A control ring on a dental air motor must turn a valve deep inside it. This small piece links the two and also meets the end stops. All radii are from the motor's axis, along one radial line.

- Control ring: wall from 9.15 to 10.35 mm, with a hole to suit this piece. Nothing may stand proud of it.
- End cap: sleeve from 7.6 to 9.1 mm, with a slot 3 mm high. The slot's ends stop this piece at about 9.05 mm, against 0.8 N m on the ring.
- Valve: rim at 5.9 mm; keyway 2 mm wide and 2.6 mm long along the axis, with its floor at 4.5 mm. The valve must stay free to move along the axis.
- It goes in from outside and can be removed for service.
- Oil, and steam at 135 °C.
- 5,000 a year.

A headless M2.5 × 0.35 screw does all of this in one turned piece of stainless 303 with a domed end. It is 5.65 mm long to the dome's crown, so on the hole's centre line it ends flush with the ring, and a broached 1.3 mm hexagon drives it.

The ring is round and narrows toward the nose, by about 3° at the screw, so the rim of a flat end would stand up to 0.08 mm proud. The end is therefore a dome of 5 mm radius, which drops 0.13 mm at that rim and so lies at least 0.05 mm under the ring there.

Nothing clamps the screw, so a removable threadlocker that stands oil and steam at 135 °C must hold it at this depth. It goes on the thread only, and seals it too.

Only the outer part is threaded. The rest is a plain 1.9 mm point, which passes the thread's core of about 2.1 mm and gives the slot and the keyway a smooth side to bear on. The point ends at a radius of 4.7 mm: 1.2 mm inside the valve's rim and 0.2 mm short of the keyway's floor, so it never presses on that floor. In the keyway it has 0.1 mm of play across and 0.35 mm each way along the axis.

At the stop the force is 0.8 N m / 9.05 mm = 88 N. Over the point's 2.84 mm² that is 31 MPa in shear.

The model, in CadQuery:

```python
"""Ring screw. z = 0 is the point's inner end, 4.7 mm from the motor's axis; +z points outward."""

import math

import cadquery as cq

EDGE = 0.2
LAND_D = 18.2
SCREW_D = 2.5
SCREW_TOP = 10.35
DOME_R = 5      # keeps the end's rim under the round ring
SCREW_KEY = 1.3
SCREW_KEY_L = 1
POINT_D = 1.9
POINT_R = 4.7

SCREW_L, POINT_L = SCREW_TOP - POINT_R, LAND_D / 2 - POINT_R
SCREW_OUTLINE = [(POINT_D, 0), (POINT_D, POINT_L), (SCREW_D, POINT_L + 0.3), (SCREW_D, SCREW_L - 0.23), (SCREW_D - 0.46, SCREW_L)]     # the dome cuts this chamfer back to 0.1

screw = (
    cq.Workplane("XZ")
    .polyline([(0, 0), *((d / 2, z) for d, z in SCREW_OUTLINE), (0, SCREW_L)])
    .close()
    .revolve(360, (0, 0, 0), (0, 1, 0))
)
key = (
    cq.Workplane("XY", origin=(0, 0, SCREW_L))
    .polygon(6, SCREW_KEY / math.cos(math.pi / 6))
    .extrude(-SCREW_KEY_L)
)
key_hole = (
    cq.Workplane("XY", origin=(0, 0, SCREW_L))
    .circle(SCREW_KEY / 2)
    .extrude(-(SCREW_KEY_L + EDGE))
)

dome = cq.Workplane("XZ", origin=(0, 0, SCREW_L - DOME_R)).sphere(DOME_R)

result = screw.cut(key).cut(key_hole).intersect(dome)
```
